A robot joint needs an output piece that joins its reducer to the next link and lets the whole joint be taken off from outside. Peak torque is 207 N m.

Take the joint face on the next link's rim as zero, positive towards the reducer. The link has a recess Ø113 and 5 mm deep. In its floor stand twelve M4 hexagon screws on Ø100, in two groups of six at 20° steps, centred on 90° and 270°. Their heads are 7 across flats, on Ø8 washers. The heads stay in place while the joint is fitted, and a spanner reaches them from the side. A radial M2.5 screw enters at 0°, 2.5 mm below zero.

The reducer's ring is Ø85 with its face at +4, and takes sixteen M4 screws on Ø77. Its Ø62 bore holds grease, which an O-ring 66 × 1.5 must keep in. A wire-tube hub, Ø32 × 3, sits flush with the link side on six M2 screws on Ø25.5. Its tube is Ø15, in a collar Ø18.6 that reaches through the flange to +2. Yearly need: 9,000.

Since the screw heads stay in the link, the flange has to slip over them. It has twelve keyholes: Ø8.6 openings that pass the heads, each running into a 4.5 mm slot 9° long. After the twist the screws clamp a 6 mm rim. At about 4 kN each, friction 0.15 and 50 mm radius, they hold 360 N m against 207 N m.

The flange is turned from 6061-T6, then the keyholes are milled and the part is anodised. Its Ø112.92 spigot centres in the link. Behind the rim the body drops to Ø89.5, just inside the keyholes, which leaves the spanner its room.

A recess 2 mm deep fits over the reducer ring and centres the flange. The sixteen screw heads sink 4.2 mm, so the front face still lies flat on the link. The O-ring sits in a Ø69 step 1.2 mm deep, which squeezes the 1.5 mm cord by a fifth. Inside it the middle bore and the six M2 threads also open into the grease, so the hub is set on sealant and its screws in thread-locker. A radial M2.5 thread in the spigot fixes the angle.

CAD program (CadQuery, mm):

```python
"""Large output flange."""

from math import cos, radians, sin
import cadquery as cq

EDGE, LEAD_IN = 0.3, 0.5
WIDE_SLIP = 0.08
PITCH = {2: 0.4, 2.5: 0.45, 3: 0.5, 4: 0.7, 5: 0.8, 6: 1, 8: 1.25, 10: 1.5}
CLEAR = {2: 2.4, 2.5: 2.9, 3: 3.4, 4: 4.5, 6: 6.6, 8: 9}
RUN_OUT = 2  # pitches of core hole under a blind thread

spigot_d = 113
coupling_pcd = 100
coupling_screw = 4
coupling_group = 6  # screws in each of the two groups
coupling_step = 20
keyhole_d = 8.6
twist = 9
reducer_screw = 4
output_pcd = 77
output_count = 16
ring_d = 85
ring_z = 4
oring = (66, 1.5)
tube_d = 15
hub_d = 32

RECESS = 5
FLANGE_BACK = 1
RING_PILOT = 2
LOCATING_SCREW = 2.5
LOCATING_THREAD = 5.5
HUB_T = 3
HUB_SCREWS = 6


def polar(radius, angle):
    return radius * cos(radians(angle)), radius * sin(radians(angle))


group = [90 + coupling_step * (k - (coupling_group - 1) / 2) for k in range(coupling_group)]
coupling_angles = group + [a + 180 for a in group]
output_sink = reducer_screw + 0.2
oring_z = ring_z - 0.8 * oring[1]


def broken(corners):
    """Radius and z of a turned outline given as (diameter, z) or (diameter, z, chamfer)."""
    spots, points = [cq.Vector(c[0] / 2, c[1]) for c in corners], []
    for k, corner in enumerate(corners):
        sides = (spots[k - 1], spots[(k + 1) % len(spots)])
        points += [spots[k] + (side - spots[k]).normalized() * corner[2] for side in sides] if len(corner) > 2 else [spots[k]]
    return [(p.x, p.y) for p in points]


def flange_outline():
    bore, cord = oring
    hub, back, seat = ring_d + 4.5, ring_z + RING_PILOT, oring_z
    return [(hub_d, -RECESS, EDGE), (spigot_d - WIDE_SLIP, -RECESS, LEAD_IN), (spigot_d - WIDE_SLIP, FLANGE_BACK, EDGE), (hub, FLANGE_BACK),
            (hub, back, EDGE), (ring_d, back, EDGE), (ring_d, ring_z), (bore + 2 * cord, ring_z), (bore + 2 * cord, seat),
            (tube_d + 4, seat, EDGE), (tube_d + 4, HUB_T - RECESS, LEAD_IN), (hub_d, HUB_T - RECESS)]


def keyhole():
    middle, half = coupling_pcd / 2, CLEAR[coupling_screw] / 2
    inner, outer = middle - half, middle + half
    height = RECESS + FLANGE_BACK
    slot = (
        cq.Workplane("XY", origin=(0, 0, -RECESS))
        .moveTo(inner, 0)
        .threePointArc((middle, -half), (outer, 0))
        .threePointArc(polar(outer, twist / 2), polar(outer, twist))
        .lineTo(*polar(inner, twist))
        .threePointArc(polar(inner, twist / 2), (inner, 0))
        .close()
        .extrude(height)
    )
    head = (
        cq.Workplane("XY", origin=(0, 0, -RECESS))
        .moveTo(*polar(middle, twist))
        .circle(keyhole_d / 2)
        .extrude(height)
    )
    return slot.union(head)


def locating_thread():
    """The radial thread in a coupling's spigot."""
    side = cq.Workplane("YZ", origin=(spigot_d / 2, 0, -RECESS / 2))
    pitch = PITCH[LOCATING_SCREW]
    thread = side.circle(LOCATING_SCREW / 2).extrude(-LOCATING_THREAD)
    core = side.circle((LOCATING_SCREW - pitch) / 2).extrude(-(LOCATING_THREAD + RUN_OUT * pitch))
    return thread.union(core)


part = cq.Workplane("XZ").polyline(broken(flange_outline())).close().revolve(360, (0, 0), (0, 1))

key = keyhole()
for angle in coupling_angles:
    part = part.cut(key.rotate((0, 0, 0), (0, 0, 1), angle))

part = (
    part.faces("<Z")
    .workplane(origin=(0, 0, -RECESS))
    .polarArray(output_pcd / 2, 180 / output_count, 360, output_count)
    .cboreHole(CLEAR[reducer_screw], 2 * reducer_screw, output_sink)
)
part = (
    part.faces("<Z")
    .workplane(origin=(0, 0, -RECESS))
    .polarArray((hub_d - 6.5) / 2, 30, 360, HUB_SCREWS)
    .hole(2)
)

result = part.cut(locating_thread())
```
